A delivery robot backs onto a charging dock, whose sprung heads press on two bare contacts in its rear.

- Carry 10 A at 29 V for several hours, every day.
- The heads are 8 mm wide and may arrive 20 mm off to either side, and 5 mm too high or low.
- The two contacts' centres are 28 mm apart in height, and they must not come near enough to be bridged by a drop of water.
- A nylon holder behind has two 4.5 mm holes, 18 mm to either side of the centre. One fixing also takes the cable.
- The face must be smooth, so that the heads can slide.
- It is touched and wiped with disinfectant.
- 400 a year.

The docking error sets the size. A plate 60 mm long and 20 mm high still catches the whole 8 mm head at 20 mm sideways and 5 mm up or down, and leaves 8 mm between the two contacts.

Copper 3 mm thick has 16 × 3 = 48 mm² left beside a hole, so 10 A is only 0.2 A/mm² and the plate stays cool. The thickness is there for the fixings: threaded studs are pressed into two reamed 4 mm holes from the front. They finish level with the face, and one of them also takes the cable lug.

The outline is laser-cut, with corners of 4 mm. Tumbling takes off the burr that would scrape the heads. Bare copper would tarnish under disinfectant, so the plate gets 10 µm of nickel.

CAD program (build123d, mm):

```python
"""Charging contact, laid on its back: the face for the heads is up, at z = 3, and its height runs along y."""

from build123d import *

SIDES = (1, -1)
CONTACT_SIZE = (60, 20, 3)
CONTACT_STUD_X = 18


def level(z):
    """Sketch plane in x and y; it faces up."""
    return Plane.XY.offset(z)


def rounded(plane, centre, width, height, radius=0):
    """A rectangle; a radius of half its shorter side makes it a slot."""
    with BuildSketch(plane) as sketch:
        with Locations(centre):
            if radius >= min(width, height) / 2:
                SlotOverall(max(width, height), min(width, height), rotation=90 * (height > width))
            elif radius:
                RectangleRounded(width, height, radius)
            else:
                Rectangle(width, height)
    return sketch.sketch


def holes(plane, spots, d, depth, mode=Mode.SUBTRACT):
    """Round holes or bosses, from a plane into what lies behind it."""
    with BuildSketch(plane) as sketch:
        with Locations(*spots):
            Circle(d / 2)
    extrude(sketch.sketch, amount=-depth, mode=mode)


length, width, thickness = CONTACT_SIZE
with BuildPart() as contact:
    extrude(rounded(level(0), (0, 0), length, width, 4), amount=thickness)
    holes(level(thickness), [(side * CONTACT_STUD_X, 0) for side in SIDES], 4, thickness)

result = contact.part
```
